- A fixed axle for a small belt pulley on a toy's gearbox. It also keeps the pulley from climbing off.
- Datum: the pad on the gearbox cover, on which the pulley runs.
- Below the pad: a blind bore in acetal, 1.98 mm across and 5.6 mm deep, with a small lead-in. The pin must hold in it for good.
- Above the pad: the pulley, PA6, 7.0 mm long with a 2.2 mm bore, turning at 375 rpm in grease. It needs a few tenths of end play.
- A stretched rubber belt pulls sideways with about 1 N, 5.4 mm above the pad.
- 11 mm are free above the pad.
- 200,000 are wanted a year.

Retaining the pulley calls for a head, and at 200,000 a year cold heading makes pin and head in one stroke from 2 mm C10C wire, with no clip to fit.

The shank is 13 mm long. It bottoms in the 5.6 mm bore, so the underside of the head stands 7.4 mm above the pad and the pulley keeps 0.4 mm of end play. No gauge is needed in assembly.

A straight knurl from 0.5 to 5.5 mm above the tip, 2.18 mm over its crests, grips the acetal with 0.2 mm of interference and stays below the pad, so the pulley runs on plain steel. Its crests just pass the pulley's 2.2 mm bore when the pin is pushed in. The program draws the shank plain, and plain it would have only 0.02 mm of interference, so the order for the pins must state the knurl. The tip has a 0.3 mm chamfer to enter the bore.

The head is 3.8 mm across and 0.8 mm thick, which overlaps the pulley's bore by 0.8 mm all round.

Bending is slight: 1 N × 5.4 mm over 0.785 mm³ is 7 MPa. The 2 mm diameter comes from the bores, not from strength.

The part in CadQuery (millimetres):

```python
"""Idler pin, head up. z = 0 is its tip, 5.6 mm below the pad. The knurl is not drawn."""

import cadquery as cq

SHAFT_D = 2.0
LEAD_IN = 0.3
IDLER_PIN_L, IDLER_HEAD_D, IDLER_HEAD_H = 13, 3.8, 0.8

top = IDLER_PIN_L + IDLER_HEAD_H

result = (
    cq.Workplane("XY")
    .circle(SHAFT_D / 2)
    .extrude(IDLER_PIN_L)
    .faces("<Z")
    .chamfer(LEAD_IN)
    .union(
        cq.Workplane("XY", origin=(0, 0, IDLER_PIN_L))
        .circle(IDLER_HEAD_D / 2)
        .extrude(top - IDLER_PIN_L)
        .faces(">Z")
        .chamfer(LEAD_IN)
    )
)
```
